In a delivery robot's door drive, an 8 mm shaft turns at up to 120 rpm in a 608 bearing (8 × 22 × 7 mm) at each end. This part holds one bearing against the face of a 3 mm steel plate that has a 19 mm hole on the shaft's axis; the shaft runs on through the part. A belt loads the bearing with about 100 N across the axis. Neighbouring parts leave a radius of 24 mm free round the axis. With two such shafts in each robot, 8,000 are needed a year, for dry indoor use.

The steel plate already gives the bearing one shoulder, so the housing only needs a seat and a second shoulder. Its 22 mm seat is 7 mm deep, the bearing's own width, and ends at a 2 mm lip with a 19 mm bore. Lip and plate hold just the outer ring, and the shaft passes freely.

100 N on a 22 × 7 mm seat is 0.65 MPa, so aluminium is ample and quick to turn. Seat and mounting face are cut in one chucking, which keeps the bearing square to the plate.

Three 3.4 mm holes for M3 screws lie on a 30 mm circle. With an outside diameter of 38 mm they have 2.3 mm of metal both toward the seat and toward the rim, and the part stays well inside the 24 mm radius. A 0.5 mm chamfer leads the bearing in.

The part in CadQuery (millimetres):

```python
"""Bearing housing."""

import cadquery as cq

CLEAR = {2.2: 2.7, 2.9: 3.4, 3: 3.4, 4: 4.5, 5: 5.5, 6: 6.6, 8: 9}  # clearance holes by screw size
HOUSING_D, HOUSING_H, HOUSING_PCD = 38, 9, 30

BEARING_608 = (8, 12.5, 22, 7)  # bore, between the rings, outside, width


def make_bearing_housing():
    """It shuts a 608 bearing in against the rail plate, which lies at z = 0."""
    r, seat, wide = HOUSING_D / 2, BEARING_608[2] / 2, BEARING_608[3]
    return (
        cq.Workplane("XZ")
        .polyline([(seat + 0.5, 0), (r - 0.5, 0), (r, 0.5), (r, HOUSING_H), (seat - 1.5, HOUSING_H), (seat - 1.5, wide), (seat, wide), (seat, 0.5)])
        .close()
        .revolve(360, (0, 0, 0), (0, 1, 0))
        .copyWorkplane(cq.Workplane("XY", origin=(0, 0, HOUSING_H)))
        .polarArray(HOUSING_PCD / 2, -90, 360, 3)
        .hole(CLEAR[3])
    )


result = make_bearing_housing()
```
